Twenty a year: the piece that connects a tilting joint to a length-adjustable bar on a leg-measuring frame. The same piece serves knee and ankle.

Datum is the joint's centre, with the bar running up. A disc of 46 mm diameter and 12 mm thickness, with two flats 44.3 mm apart facing the arms, tilts ±20° about the fore-and-aft axis. Two arms, 8 mm wide, carry its pivots; their inner faces stand 46 mm apart. Each arm has M3 clearance holes at 25.5 and 31.5 mm and takes 2 mm dowels at 21.5 and 35.5, the lower in a slot 0.4 mm longer than wide.

The bar ends in a tongue 11.9 × 5 mm. Its tip is set between 33 and 57 mm from the centre, in steps of 12 at one joint and 6 at the other. Cross holes for M3 start 4 mm from the tip, at the same steps. Every setting must take two screws. At the ankle, a flat ribbon of 1.1 mm wires crosses from back to front under the tip. At the knee, six such wires cross close above the disc.

The joint passes 17 N m in the plane of the disc.

One flat plate can hold the arms, clear the disc and clamp the bar. I mill it 8 mm thick from 6061-T6; my estimate of 165 MPa at most, still to be tested, stays under its yield of about 240.

The disc's edge swings at 23.6 mm radius, so the bay is cut to 24.5. Above it a stem 25 mm wide is slotted 12 mm wide for the tongue. The slot's floor lies at 30 mm, which leaves the ribbon 3 mm at the shortest setting, and its edges are chamfered 1 mm where the wires bend over them.

Cross holes at 49, 61 and 73 mm meet at least two of the tongue's holes at every setting. Each is plain in one leg and threaded M3 in the other, so the screws draw the legs on to the tongue. A second way, 11 mm wide, opens from the bay for the knee's six wires. These wires bend over its edges too, and sharp ones would chafe them, so the way is chamfered 0.5 mm on both faces. That costs the 4 mm web between way and slot less than 3% of its bending strength, which the 165 MPa allow for.

The arms' threads and dowel seats are drilled into the edges in one jig, so that any arm fits.

CAD program (build123d, mm):

```python
"""Yoke."""

from math import radians, tan
from build123d import *

PITCH = {2: 0.4, 3: 0.5, 4: 0.7}
DRILL_POINT = 118
PIN_IN = 4
PIN_PILOT = 1.9
PIN_SEAT = 1.98
PAST_REAMER = 0.5
YOKE_W, YOKE_T = 46, 8
YOKE_FOOT, YOKE_SHOULDER, YOKE_TOP = 19.5, 38, 77
YOKE_BAY_R = 24.5
CABLE_WAY_W, CABLE_WAY_TOP = 11, 26
STEM_W, SLOT_W, SLOT_FLOOR = 25, 12, 30
FLOOR_CHAMFER = 1  # the ribbon runs over both edges of the floor
WAY_CHAMFER = 0.5  # the knee's six wires run over both edges of the cable way
CORNER_R, TIP_R = 2, 1
YOKE_SCREWS = (49, 61, 73)
CROSS_HOLE_D = 3.2  # the length screws pass one leg and the tongue, and are threaded into the other leg
ARM_SCREWS = (25.5, 31.5)
ARM_THREAD = 6.5
ARM_PINS = (21.5, 35.5)  # two dowels set each arm, and with it the tilt axis


def mirrored(corners):
    """A right half, from the bottom up, with its left half."""
    return [*corners, *((-x, y, r) for x, y, r in corners[::-1])]


def outline(corners):
    """A face through corners (x, y, radius)."""
    with BuildSketch() as face:
        Polygon(*[corner[:2] for corner in corners], align=None)
        for x, y, radius in corners:
            if radius:
                fillet(face.vertices().sort_by_distance((x, y, 0))[0], radius)
    return face.sketch


def turned(profile):
    """A solid of revolution about z through points (radius, z)."""
    with BuildPart() as part:
        with BuildSketch(Plane.XZ):
            Polygon(*profile, align=None)
        revolve()
    return part.part


def drill_depth(d, thread):
    return thread + 2 * PITCH[d]


def point_length(d):
    return d / 2 / tan(radians(DRILL_POINT / 2))


def tapped(d, thread, point=True):
    """A blind tapped hole, down from z = 0."""
    core, deep = d - PITCH[d], drill_depth(d, thread)
    return turned([(0, 0), (d / 2, 0), (d / 2, -thread), (core / 2, -thread), (core / 2, -deep), (0, -deep - point * point_length(core))])


def reamed(d, depth, point=True, pilot=PIN_PILOT):
    """A blind hole for a dowel, down from z = 0."""
    deep = depth + PAST_REAMER
    return turned([(0, 0), (d / 2, 0), (d / 2, -depth), (pilot / 2, -depth), (pilot / 2, -deep), (0, -deep - point * point_length(pilot))])


def sideways(x, y, side):
    """A place on a front (1) or rear (-1) edge, with z out of that edge."""
    return Location((side * x, y, 0), (0, side * 90, 0))


def leg_holes():
    """Across a slot: a plain hole in the leg at +z, an M3 thread in the other."""
    return turned([(0, -STEM_W / 2), (3 / 2, -STEM_W / 2), (3 / 2, 0), (CROSS_HOLE_D / 2, 0), (CROSS_HOLE_D / 2, STEM_W / 2), (0, STEM_W / 2)])


def yoke_outline():
    with BuildSketch() as yoke:
        add(outline(mirrored([(YOKE_W / 2, YOKE_FOOT, 0), (YOKE_W / 2, YOKE_SHOULDER, TIP_R), (STEM_W / 2, YOKE_SHOULDER, CORNER_R), (STEM_W / 2, YOKE_TOP, CORNER_R),
                              (SLOT_W / 2, YOKE_TOP, CORNER_R), (SLOT_W / 2, SLOT_FLOOR, CORNER_R)])))
        Circle(YOKE_BAY_R, mode=Mode.SUBTRACT)
        RectangleRounded(CABLE_WAY_W, 2 * CABLE_WAY_TOP, CORNER_R, mode=Mode.SUBTRACT)
    return yoke.sketch


with BuildPart() as yoke:
    extrude(yoke_outline(), YOKE_T / 2, both=True)
    for face in (Plane.XY, -Plane.XY):
        with BuildSketch(face.offset(YOKE_T / 2).shift_origin((0, SLOT_FLOOR + CORNER_R, face.z_dir.Z * YOKE_T / 2))):
            SlotOverall(SLOT_W + 2 * FLOOR_CHAMFER, 2 * (CORNER_R + FLOOR_CHAMFER))
        extrude(amount=-CORNER_R, taper=45, mode=Mode.SUBTRACT)
        with BuildSketch(face.offset(YOKE_T / 2)):
            RectangleRounded(CABLE_WAY_W + 2 * WAY_CHAMFER, 2 * (CABLE_WAY_TOP + WAY_CHAMFER), CORNER_R + WAY_CHAMFER)
        extrude(amount=-2 * WAY_CHAMFER, taper=45, mode=Mode.SUBTRACT)
    with Locations(*[sideways(0, y, 1) for y in YOKE_SCREWS]):
        add(leg_holes(), mode=Mode.SUBTRACT)
    with Locations(*[sideways(YOKE_W / 2, y, side) for y in ARM_SCREWS for side in (1, -1)]):
        add(tapped(3, ARM_THREAD), mode=Mode.SUBTRACT)
    with Locations(*[sideways(YOKE_W / 2, y, side) for y in ARM_PINS for side in (1, -1)]):
        add(reamed(PIN_SEAT, PIN_IN), mode=Mode.SUBTRACT)

result = yoke.part
```
